A debris tray slides into a floor scrubber's deck from the left, and this plate, welded to its outer end, must stop it, give the hand a grip and let a shut side gate keep it in; 300 are needed a year, for wet and gritty use. Take the rear brush's axis and the outer face of the deck's end plate as datum: the tray's underside is 58 mm below and its back wall 180 mm behind, the end plate's opening ends 29 mm above, and a tongue of the plate stands behind 182 mm, from 2 to 22 mm above. A brush cover of 92 mm radius about the axis, with a 10 mm radius pad centred 84 mm behind and 40 mm above, must stay free, and the gate's inner face lies 32.2 mm outside the end plate, reaching 132 mm behind and from 29 mm below to 16 mm above.

One folded piece does all three jobs. I cut it from 3.04 mm stainless 304, so that it welds to a stainless tray and needs no coating.

The plate reaches 36 mm above the axis and 196 mm behind it. It overlaps the top of the opening by 7 mm and the tongue by 14 mm, and those overlaps are the stop. Its lower front edge begins 96 mm behind the axis, clear of the 92 mm brush cover. Higher up it steps back to 124 mm, past the pad.

At that step a tab 48 mm high folds outward as the handle. It ends 30 mm from the end plate, 2.2 mm short of the gate. With the gate shut the tray can creep only that far, so it needs no latch. With the gate open, fingers reach behind the tab. A rounded window, 36 x 24 mm, is cut in the plate. Square corners and sharp edges in 3.04 mm stainless can cut the hand that pulls the tab. So its two free corners are rounded to 6 mm, and all edges of the tab and the window are broken by 0.5 mm. That still leaves 32 mm of the tab's straight end facing the gate. The plate's other edges are deburred.

The part in CadQuery (millimetres):

```python
"""Hopper face. It stops on the deck's end. Its tab is the handle, and the shut gate stands before the tab and keeps the hopper in.

The hopper is the debris tray. x runs outward from the machine's middle, y rearward from the deck's middle, and z up.
The end plate's outer face is at x = 412.76, and the rear brush's axis at y = 100, z = 126.
"""

import math
import cadquery as cq

SHEET, PLATE = 3.04, 4.76  # stock gauges
BEND_R = {SHEET: 4, PLATE: 5}
DECK_X = 408
DECK_OUT = DECK_X + PLATE
HOPPER = [(188, 89), (224, 68), (280, 68), (280, 150), (300, 150)]
HOPPER_GAP = 2
ARM_X = DECK_OUT + 32

low, knee = HOPPER[1][1], DECK_OUT + SHEET
edge = 0.5  # broken off wherever a hand takes hold; the plate's other edges are deburred

inner = BEND_R[SHEET]
outer = inner + SHEET
bend_x, bend_y = knee + inner, 224  # the bend's axis
tip = ARM_X - HOPPER_GAP
diagonal = math.sqrt(0.5)

tab = (
    cq.Workplane("XY", origin=(0, 0, 104))
    .moveTo(tip, bend_y - inner)
    .lineTo(bend_x, bend_y - inner)
    .threePointArc((bend_x - inner * diagonal, bend_y - inner * diagonal), (knee, bend_y))
    .lineTo(DECK_OUT, bend_y)
    .threePointArc((bend_x - outer * diagonal, bend_y - outer * diagonal), (bend_x, bend_y - outer))
    .lineTo(tip, bend_y - outer)
    .close()
    .extrude(152 - 104)
    .edges("|Y and >X")
    .fillet(6)
    .edges("|Z and >X")
    .chamfer(edge)  # it runs on round the corners and along the bend
)

face = (
    cq.Workplane("YZ", origin=(DECK_OUT, 0, 0))
    .polyline([(196, low), (296, low), (296, 162), (224, 162), (224, 100), (196, 100)])
    .close()
    .extrude(SHEET)
)
for y, z, radius in [(196, low, 2), (296, low, 6), (296, 162, 6), (224, 162, 4), (196, 100, 4)]:
    corner = cq.selectors.NearestToPointSelector((DECK_OUT + SHEET / 2, y, z))
    face = face.edges(corner).fillet(radius)

window = (
    cq.Workplane("YZ", origin=(DECK_OUT, (238 + 274) / 2, (126 + 150) / 2))
    .rect(274 - 238, 150 - 126)
    .extrude(SHEET)
    .edges("|X")
    .fillet(10)
)
face = (
    face.cut(window)
    .faces("|X")
    .edges(cq.selectors.BoxSelector((DECK_OUT - 1, 237, 125), (knee + 1, 275, 151)))
    .chamfer(edge)  # both rims of the window
)

result = face.union(tab)
```
